This is the face of a gauge with two half-turn scales, boiler above and pump below. It must be dark, with marks that cannot wear off.

From the gauge's centre: pointer shafts stand at (0, ±3.5), each with a 2.4 mm hub neck that passes through the dial and must never touch it. Two 4 mm posts with M2 threads carry the dial at (±24.5, 2). The case is 59.7 mm inside and should not touch either. Behind the dial, 1.2 mm is free.

Marks, in degrees from a pointer pointing left:
- boiler, clockwise: 0, 26.5, then 64 to 101.5 in steps of 7.5, 137.5, 180;
- pump, anticlockwise: 0, 48.5, then 56 to 123 in steps of 13.4, 140.5, 180.

The pointers are 18.5 mm long. We make 20,000 a year, in damp surroundings up to 60 °C.

Marks that last should be part of the metal, so all twenty are pressed into the sheet and the face is then painted. Aluminium 5052, 0.46 mm thick, forms easily and does not rust. One die presses and pierces in its first station and blanks in the second.

Each groove is 0.25 mm deep with a 0.5 mm floor and 45 degree sides, which spare the sheet from tearing. It raises a 0.25 mm rib behind, well inside the 1.2 mm available. The marks run outward from their own shaft across a band between two rounded rectangles, 25.6 x 39 and 34.4 x 48.4 mm.

The disc is 58 mm across and clears the case by over 0.8 mm. Holes of 4.5 mm leave 1 mm round each hub neck and a 2.5 mm web between them. The 2.2 mm screw holes lie 2 mm above centre, so the dial cannot go on upside down.

The part in CadQuery (millimetres):

```python
"""Dial. Each tick is a groove pressed into the face, with its rib on the back."""

from math import cos, radians, sin
import cadquery as cq

BOILER, PUMP = 1, -1  # the hand: 1 for a scale that runs clockwise, -1 for anticlockwise
DIAL_T = 0.46
DIAL_D, DIAL_HOLE, DIAL_SCREW_HOLE = 58, 4.5, 2.2
SCALE_IN, SCALE_OUT, TICK_W, TICK_DEEP = (25.6, 39, 1), (34.4, 48.4, 5.5), 0.5, 0.25
BOILER_TICKS = (0, 26.5, *(64 + 7.5 * k for k in range(6)), 137.5, 180)  # 0, 0.5, 1 to 1.5, 2 and 2.5 bar
PUMP_TICKS = (0, 48.5, *(56 + 13.4 * k for k in range(6)), 140.5, 180)  # 0, 4.5, 5 to 10, 11.5 and 15 bar
SHAFT_Y = 3.5
POST_X = 24.5
POST_Y = 2
POSTS = [(POST_X, POST_Y), (-POST_X, POST_Y)]
SHAFTS = [(0, SHAFT_Y), (0, -SHAFT_Y)]


def polar(r, angle):
    return cq.Vector(r * cos(radians(angle)), r * sin(radians(angle)), 0)


def placed(point, hand):
    """The point itself for the boiler; for the pump, the point turned half round the dial's centre."""
    return cq.Vector(point.x, point.y, 0) * hand


PINION = cq.Vector(0, SHAFT_Y, 0)


def rounded_block(width, height, radius):
    return cq.Workplane("XY").box(width, height, 1).edges("|Z").fillet(radius)


def ticks():
    """Middle, length and direction of each tick's floor; it runs across the scale's band, away from its shaft."""
    band = rounded_block(*SCALE_OUT).cut(rounded_block(*SCALE_IN)).val()
    marks = []
    for hand, angles in ((BOILER, BOILER_TICKS), (PUMP, PUMP_TICKS)):
        for way in (180 - hand * angle for angle in angles):
            shaft = placed(PINION, hand)
            tick = cq.Edge.makeLine(shaft, shaft + polar(DIAL_D / 2, way)).intersect(band).Edges()[0]
            marks.append((tick.Center(), round(tick.Length() - 2 * TICK_DEEP, 1), way))
    return marks


def dial_blank():
    return (
        cq.Workplane("XY")
        .circle(DIAL_D / 2)
        .pushPoints(SHAFTS)
        .circle(DIAL_HOLE / 2)
        .pushPoints(POSTS)
        .circle(DIAL_SCREW_HOLE / 2)
        .extrude(DIAL_T)
    )


def tick_body(middle, length, way, face):
    """A tick with 45 degree flanks, its floor TICK_DEEP below the given face."""
    floor = cq.Plane(origin=(middle.x, middle.y, face - TICK_DEEP), xDir=polar(1, way), normal=(0, 0, 1))
    return (
        cq.Workplane(floor)
        .rect(length, TICK_W)
        .workplane(offset=TICK_DEEP)
        .rect(length + 2 * TICK_DEEP, TICK_W + 2 * TICK_DEEP)
        .loft()
    )


marks = ticks()
dial = dial_blank()
for mark in marks:
    dial = dial.union(tick_body(*mark, 0))
for mark in marks:
    dial = dial.cut(tick_body(*mark, DIAL_T))

result = dial
```
